One side of a linear actuator's drive box must carry a shaft bearing and the geared motor, about 8 kg. With the shaft axis as origin, x toward the beam and y up, the box's side is 111 mm long, centred, and runs from y = -63.5 to 56.5; it has M6 threads at (0, 48.5), (±47.5, 11.5) and (0, -49), and 4 mm pins standing out 5 to 6 mm at (±49, -57). The bearing, 35 mm outside and 11 mm wide, starts 3 mm inside the box's face, within an 80 x 84 mm opening, while outside a gearbox flange with a 45.96 mm spigot, 2 mm long, and within it a 34 mm nose that reaches 3.8 mm past the flange's face, meets a face 12 mm out and is held by four M5 screws on a 64 mm circle at 60, 120, 210 and 330 degrees. The belt pulls the bearing with 1,225 N, the gearing reacts with 39 N m at peak, and 400 are needed a year.

Bearing seat, spigot recess and pin holes must agree with each other, so the plate is milled in one piece from 6061-T6, 12 mm thick beside its boss, and anodised.

The bearing starts 3 mm inside the box. A 44 mm boss reaches in to meet it, so the ring is supported over its full width with 4.5 mm of wall. The 35 mm bore runs straight through and opens into a 46 mm recess, 2.2 mm deep, which centres the gearbox flange on the same axis. The flange's nose enters the bore and ends 12 - 3.8 - 8 = 0.2 mm short of the bearing, so it keeps the ring in and the bore needs no shoulder.

Four counterbored M6 screws at about 6 kN hold 4 x 6,000 x 0.15 = 3,600 N by friction, against a pull of 1,225 N. The gearing's 39 N m passes through the same four, 49 mm from the axis, and adds 39 / 0.049 / 4 = 199 N to the pull's 306 N: about 505 N on a screw that holds 900 N. The 39 N m puts 39 / 0.032 / 4 = 305 N across each M5 screw.

One pin enters a round hole and places the plate. The other enters a 5 x 4.04 mm slot that points at the first, so a small error in pin spacing does not stop assembly. Both are 7 mm deep and hidden in the joint.

CAD program (build123d, mm):

```python
"""Input plate."""

import math
from functools import cache
from build123d import *

BOX_L, BOX_H, BOX_R, AXIS_Z = 111, 120, 2, 63.5
BODY_W, PLATE_T, PLATE_EDGE = 78, 12, 1.2
BOX_SCREWS = [(0, 48.5), (-47.5, 11.5), (47.5, 11.5), (0, -49)]
BOX_DOWELS = [(-49, -57), (49, -57)]
COVER_HUB = 44
BEARING_Y = 36
CBORE = {4: (4.5, 8, 4.3), 5: (5.5, 9.5, 5.3), 6: (6.6, 11, 6.5), 8: (9, 14, 8.3)}  # ISO 4762: hole, counterbore, depth
DOWEL_D = 4
DOWEL_HOLE = 7
FIT = 0.02  # play on each side of a pin in its slot
DOWEL_SLOT_L, DOWEL_SLOT_W = 5, DOWEL_D + 2 * FIT  # for the second ISO 2338 dowel of a pair
B6202 = (15, 35, 11, 21.4)
PILOT_D = 46
PILOT_DEPTH = 2.2
BOLT_CIRCLE = 32
MOUNT_SCREWS = (60, 120, 210, 330)
DOWN = (Align.CENTER, Align.CENTER, Align.MAX)


def polar(radius, angles):
    return [(radius * math.cos(math.radians(a)), radius * math.sin(math.radians(a))) for a in angles]


def at(points, z):
    return Locations(*[(x, y, z) for x, y in points])


def facing(origin, normal):
    """A place on a face whose outward normal is given."""
    return Plane(origin, z_dir=normal).location


def hole(d, depth):
    Cylinder(d / 2, depth, align=DOWN, mode=Mode.SUBTRACT)


def lead_in(d, size=0.5):
    Cone(d / 2, d / 2 + size, size, align=DOWN, mode=Mode.SUBTRACT)


def counterbored(size, through, depth=None):
    clear, head, usual = CBORE[size]
    hole(clear, through)
    hole(head, depth or usual)


def heading(start, end):
    return math.degrees(math.atan2(end[1] - start[1], end[0] - start[0]))


def dowel_slot(pins, plane=Plane.XY):
    """The first dowel of a pair places a piece by a hole; the second keeps it from turning, in this slot, which points at the first."""
    with BuildSketch(plane) as sketch:
        with Locations(pins[1]):
            SlotOverall(DOWEL_SLOT_L, DOWEL_SLOT_W, rotation=heading(*pins))
    return sketch.sketch


@cache
def side_plate():
    """The plate before its boss, bore, recess and flange screw holes; z runs outward from the box body."""
    with BuildPart() as plate:
        with BuildSketch():
            with Locations((0, BOX_H / 2 - AXIS_Z)):
                RectangleRounded(BOX_L, BOX_H, BOX_R)
        extrude(amount=PLATE_T)
        chamfer(plate.edges().group_by(Axis.Z)[-1], PLATE_EDGE)
        with at(BOX_SCREWS, PLATE_T):
            counterbored(6, PLATE_T)
        with Locations(facing((*BOX_DOWELS[0], 0), (0, 0, -1))):
            hole(DOWEL_D, DOWEL_HOLE)
        extrude(dowel_slot(BOX_DOWELS), DOWEL_HOLE, mode=Mode.SUBTRACT)
    return plate.part


BOSS_Z = BEARING_Y - BODY_W / 2

with BuildPart() as plate:
    add(side_plate())
    Cylinder(COVER_HUB / 2, -BOSS_Z, align=DOWN)
    with Locations((0, 0, PLATE_T)):
        hole(B6202[1], PLATE_T - BOSS_Z)
        hole(PILOT_D, PILOT_DEPTH)
        lead_in(PILOT_D)
    with Locations(facing((0, 0, BOSS_Z), (0, 0, -1))):
        lead_in(B6202[1])
    with at(polar(BOLT_CIRCLE, MOUNT_SCREWS), PLATE_T):
        hole(5, PLATE_T)

result = plate.part
```
